- A small servo turns a palletiser's gripper through a toothed belt. This part carries the servo above the belt.
- Datum: the motor's axis, y along the belt.
- Motor on top, shaft down: 60 mm square flange, 7 mm thick, 50 mm pilot 3 mm high, four 5.5 mm holes on a 70 mm circle at 45°.
- Below: four pillars, 16 mm across, at x ±52, y ±26 mm. M6 screws pass through them from above.
- The belt pulley under the part is 70 mm across.
- Belt centres are 100 mm and must be adjustable by 2 mm each way to set the tension.
- Belt pull from torque: about 60 N.
- It travels with the trolley. 60 a year.

The load is small, but the part needs a true pilot bore, threads and a way to tension the belt. A flat plate of S235, 130 x 80 x 5 mm, does all three. It is laser-cut, then bored to 50 H7 and tapped.

Steel lets it stay thin. Its 5 mm gives an M5 screw six turns, and an M5 x 12 through the 7 mm motor flange ends flush below, clear of the pulley.

The four pillar holes are slots, 6.6 mm wide, with 4 mm between their end centres along y. Sliding the whole plate moves the motor 2 mm each way, so no separate tensioner is needed.

At x ±52 the screws stand 22 mm outside the motor's side, where a key reaches them with the motor in place. 8.7 mm of plate remains beyond each slot.

The model, in OpenSCAD:

```openscad
// Wrist motor plate.

$fn = 96;
eps = 0.01;

clear_m6 = 6.6;  // ISO 273
lead_in = 0.5;

// 400 W
servo_pilot = 50;
servo_pcd = 70;
servo_screw = 5;

shelf_plate = [130, 80, 5];
corner_r = 6;
pillars = [for (x = [-52, 52], y = [-26, 26]) [x, y]];
slot_travel = 4;

module rounded_rectangle(size, r) {
    offset(r) square([size.x - 2 * r, size.y - 2 * r], center = true);
}

module slot(travel, diameter) {
    hull()
        for (y = [-travel / 2, travel / 2])
            translate([0, y]) circle(d = diameter);
}

// An H7 bore with its lead-in.
module pilot_bore(diameter, depth) {
    r = diameter / 2;
    rotate_extrude($fn = 192)
        polygon([
            [0, -eps],
            [r, -eps],
            [r, depth - lead_in],
            [r + lead_in + eps, depth + eps],
            [0, depth + eps]
        ]);
}

difference() {
    linear_extrude(shelf_plate.z)
        difference() {
            rounded_rectangle(shelf_plate, corner_r);
            // slots to tighten the belt
            for (p = pillars)
                translate(p) slot(slot_travel, clear_m6);
            for (a = [45 : 90 : 315])
                rotate(a) translate([servo_pcd / 2, 0]) circle(d = servo_screw);
        }
    pilot_bore(servo_pilot, shelf_plate.z);
}
```
